- Covers the back of the little finger in an air-driven therapy glove, and ties together two stiff anchors of its actuator.
- Datum: the finger's middle line, x toward the tip. On top, the hand's cloth ends at x = -11, and an elastic bridge lies under this part up to x = 29. Along the finger's outer side the hand's cloth runs on to x = 18.1, and is sewn to this part's edge from x = 1.
- A pocket for the fingertip is edge-stitched to it from x = 18.1 to the tip at x = 68.1. The pocket is 21 mm wide outside, and its round end is half an ellipse 21 mm long.
- The anchors stand on top at x = 18.5 and x = 53.8. Each is clamped by two studs, 4.4 mm either side of the middle, 4.8 mm long and 2.8 mm wide.
- The actuator pulls the cloth with up to 23 N. A full curl asks for up to about 62% more length between the anchors.
- Volume: 6,000 a year.

This panel is a tension member that must also stretch. A foam laminate of 1.5 mm with knitted faces and no woven core gives about 50% under the actuator's thrust. That is short of the full curl's 62%, so the last of the curl is to be tested. A woven core would stop the finger much earlier.

It stays one piece from x = 1 to the tip, 67.1 mm long, so no seam crosses the stretch between the anchors. Its width of 21 mm and its elliptical end match the pocket's rim, so the two edges can be stitched together without trimming. The rear corners have a radius of 3 mm.

Two pairs of slots, 5.8 by 3.6 mm, let the studs through with a little play. The panel is flat, so one steel-rule die cuts outline and slots in a single stroke and sets the distance between the anchors.

The model, in build123d:

```python
"""Little back."""

from math import degrees, radians
from build123d import *

CLOTH = 1.5
PITCH = 1.8
TIP_FOLDS, JOINT_FOLDS, LITTLE_FOLDS = 11, 10, 13  # the thumb and the short little finger have two bellows each, the others three
FOLD_END = 0.2
TIP_L, JOINT_L, LITTLE_L = (2 * FOLD_END + n * PITCH for n in (TIP_FOLDS, JOINT_FOLDS, LITTLE_FOLDS))
BOW = 38
BOW_PITCH = 2.1
BOW_FOLDS = 13
BOW_L = BOW_FOLDS * BOW_PITCH
BOW_R = BOW_L / radians(BOW)
ANCHOR_H = 9.5
CAP_L = 7
LINK_L = 16
INLET_L = 17
SINK = 0.2
NOSE = 13
STUD_X = 4.8
STUD_W = 2.8
STUD_Y = 4.4
SLOT_X, SLOT_W = STUD_X + 1, STUD_W + 0.8  # their round-ended slots in the cloth
GRIPPED = CLOTH - SINK  # the cloth under a foot
CROWN, FINGER_W = 6.5, 21
AXIS_Z = CROWN - SINK + ANCHOR_H  # of the bellows
LINK_1 = 10.5
LINK_2 = LINK_1 + LINK_L + JOINT_L
BACK_START, BACK_R = 1, 3  # a back's rear edge and its corners
TIP, LITTLE_TIP = (cap + CAP_L / 2 + NOSE + GRIPPED for cap in (LINK_2 + LINK_L + TIP_L, LINK_1 + LINK_L + LITTLE_L))
DOME = 21
POCKET_L, LITTLE_POCKET_L = 74, 50
FLARE = 8  # how far the index finger's back widens toward the thumb
FINGERS = {"index": ((127, 25, 5.5), 7, 23, 2), "middle": ((132, 2.5, 4.5), 4, 23, 1), "ring": ((125.5, -18, 3), -2.5, 21.5, 17), "little": ((120, -43.5, -2), -14, 18.5, 13)}  # place, spread, lift, roll
THUMB_AT, THUMB_TURN = (64, 43, -13.5), (53, -8, -73)  # spread, lift, roll


def turned(at, spread, lift, roll=0):
    return Pos(at) * Rot(0, 0, spread) * Rot(0, -lift, 0) * Rot(roll, 0, 0)


def spot(place, *point):
    return (place * Pos(*point)).position


def bow(run):
    """The place `run` along the knuckle bellows' curve, back from its first fold."""
    return Pos(-FOLD_END, 0, BOW_R) * Rot(0, degrees(run / BOW_R), 0) * Pos(0, 0, -BOW_R)


LONG = ("index", "middle", "ring")
DIGITS = (*FINGERS, "thumb")
FRAME = {name: turned(*finger) for name, finger in FINGERS.items()}
FINGER_INLET = Pos(LINK_1, 0, AXIS_Z) * bow(BOW_L) * Pos(-FOLD_END - INLET_L, 0, -ANCHOR_H)
THUMB = turned(THUMB_AT, *THUMB_TURN)
INLET = {name: frame * FINGER_INLET for name, frame in FRAME.items()} | {"thumb": THUMB}
FIRST_LINK = {name: frame * Pos(LINK_1, 0, CROWN - SINK) for name, frame in FRAME.items()} | {"thumb": THUMB * Pos(INLET_L + JOINT_L, 0, 0)}
LAST_LINK = {name: place * Pos((LINK_2 - LINK_1) * (name in LONG), 0, 0) for name, place in FIRST_LINK.items()}
CAP = {name: place * Pos(LINK_L + (LITTLE_L if name == "little" else TIP_L), 0, 0) for name, place in LAST_LINK.items()}
FEET = {name: [INLET[name] * Pos(INLET_L / 2, 0, 0), *(link * Pos(LINK_L / 2, 0, 0) for link in (FIRST_LINK[name], LAST_LINK[name])[:1 + (name in LONG)]), CAP[name] * Pos(CAP_L / 2, 0, 0)] for name in DIGITS}
BACK_END = dict.fromkeys(LONG, TIP) | {"little": LITTLE_TIP}
POCKET_START = dict.fromkeys(LONG, TIP - POCKET_L) | {"little": LITTLE_TIP - LITTLE_POCKET_L}


def punched(outline, places):
    """A flat outline with the two slots for a plate's studs at each of those x."""
    with BuildSketch() as cut:
        add(outline)
        with Locations([(x, 0) for x in places]), GridLocations(0, 2 * STUD_Y, 1, 2):
            SlotOverall(SLOT_X, SLOT_W, mode=Mode.SUBTRACT)
    return cut.face()


def back_outline(name):
    """A finger's back, in one piece from the knuckle to the round tip."""
    half, start, dome = FINGER_W / 2, POCKET_START[name], BACK_END[name] - DOME
    with BuildSketch() as cut:
        with Locations((BACK_START, 0)):
            Rectangle(dome - BACK_START, FINGER_W, align=(Align.MIN, Align.CENTER))
        with Locations((dome, 0)):
            Ellipse(DOME, half)
        if name == "index":
            with BuildLine():
                ThreePointArc((start + 2, half), ((start + BACK_START) / 2, half + 0.7 * FLARE), (BACK_START, half + FLARE))
                Polyline((BACK_START, half + FLARE), (BACK_START, half), (start + 2, half))
            make_face()
        fillet(cut.vertices().group_by(Axis.X)[0], BACK_R)
    return punched(cut.face(), [spot(FRAME[name].inverse(), foot.position).X for foot in FEET[name][1:]])


name = "little"

with BuildPart() as back:
    extrude(back_outline(name), CLOTH, (0, 0, 1))

result = back.part
```
